Design the shaft that joins a gimbal motor's rotor cap to its two bearings. Heights in mm from the cap's outer face.

- Cap: aluminium, bore 16.5 H6 up to height 4, with a recess at the outer face, 18.5 across and 0.9 deep. Nothing may stand out of that face.
- Bearings: bore 15, inner rings 16.8 outside, at heights 4.7–8.7 and 16.1–20.1. They are bonded on and must run true to the cap.
- Above them: a 0.5 shim, then a standard 15 × 1 circlip.
- Sensor magnet's carrier: a plug of 11.97, 2.5 long, whose collar rests on the shaft's end at 22.8.
- A camera of 15.2 N hangs on the cap, its centre up to 50 in front, in any attitude. It must not draw the cap off.
- Keep it light; it sees up to 86 °C and outdoor air.
- Quantity: 3,000 a year.

Stainless 303 needs no coating that would upset the fits, and it turns well. Starting from tube leaves a 12 mm bore, which takes the carrier's plug and saves about 20 g. Bending is no worry: 0.86 N m on the 14.7 mm relief under the first bearing gives about 5 MPa.

A flange of 18.4 × 0.8 mm fills the cap's recess, sunk by 0.1, and holds the cap when the camera hangs. The seat above it is 16.54 h5, a press of 0.02 to 0.04 mm. Only 2.3 mm of it bears, so it is bonded too. Its end is the lower bearing's shoulder.

The journal is 14.99 mm, close enough to centre the bonded rings. Seat and journal are ground in one holding so that they share an axis, and 0.8 mm reliefs let the wheel run out. The circlip's groove is 14.3 × 1.1 mm.

The part in CadQuery (millimetres):

```python
"""Shaft."""

import cadquery as cq

LEAD_IN = 0.3  # chamfer of the bore's ends and the journal's top; the press seat's is half as deep and twice as long
BEARING_BORE = 15
BEARING_W = 4
LOWER_BEARING_Z = 4.7
UPPER_BEARING_Z = 16.1
SHIM_T = 0.5
CIRCLIP_T = 1
SHIM_Z = UPPER_BEARING_Z + BEARING_W
CIRCLIP_Z = SHIM_Z + SHIM_T
SHAFT_D = BEARING_BORE - 0.01  # ground; retaining compound fills the play
SHAFT_BORE = 12
SHAFT_Z = 0.1  # sunk, so that the gimbal's arm bears on the cap alone
SHAFT_TOP = 22.8
SHAFT_FLANGE_D, SHAFT_FLANGE_T = 18.4, 0.8  # the cap hangs on it
FLANGE_TOP = SHAFT_Z + SHAFT_FLANGE_T
CAP_BORE = 16.5
SHAFT_SEAT_D = CAP_BORE + 0.04  # press fit; its end is the lower bearing's shoulder
GROOVE_D, GROOVE_W = 14.3, 1.1  # DIN 471
GROOVE_TOP = CIRCLIP_Z + CIRCLIP_T
RELIEF_W, RELIEF_DEPTH = 0.8, 0.15  # run-outs for the grinding wheel
SHAFT_SECTION = [
    (SHAFT_BORE + 2 * LEAD_IN, SHAFT_Z), (SHAFT_FLANGE_D, SHAFT_Z), (SHAFT_FLANGE_D, FLANGE_TOP),
    (SHAFT_SEAT_D - 2 * RELIEF_DEPTH, FLANGE_TOP), (SHAFT_SEAT_D - 2 * RELIEF_DEPTH, FLANGE_TOP + RELIEF_W), (SHAFT_SEAT_D, FLANGE_TOP + RELIEF_W),
    (SHAFT_SEAT_D, LOWER_BEARING_Z - 2 * LEAD_IN), (SHAFT_SEAT_D - LEAD_IN, LOWER_BEARING_Z),
    (SHAFT_D - 2 * RELIEF_DEPTH, LOWER_BEARING_Z), (SHAFT_D - 2 * RELIEF_DEPTH, LOWER_BEARING_Z + RELIEF_W), (SHAFT_D, LOWER_BEARING_Z + RELIEF_W),
    (SHAFT_D, GROOVE_TOP - GROOVE_W), (GROOVE_D, GROOVE_TOP - GROOVE_W), (GROOVE_D, GROOVE_TOP), (SHAFT_D, GROOVE_TOP),
    (SHAFT_D, SHAFT_TOP - LEAD_IN), (SHAFT_D - 2 * LEAD_IN, SHAFT_TOP), (SHAFT_BORE + 2 * LEAD_IN, SHAFT_TOP), (SHAFT_BORE, SHAFT_TOP - LEAD_IN), (SHAFT_BORE, SHAFT_Z + LEAD_IN)]


def half_section(points):
    return cq.Workplane("XZ").polyline([(d / 2, z) for d, z in points]).close()


shaft = half_section(SHAFT_SECTION).revolve(360, (0, 0), (0, 1))

result = shaft
```
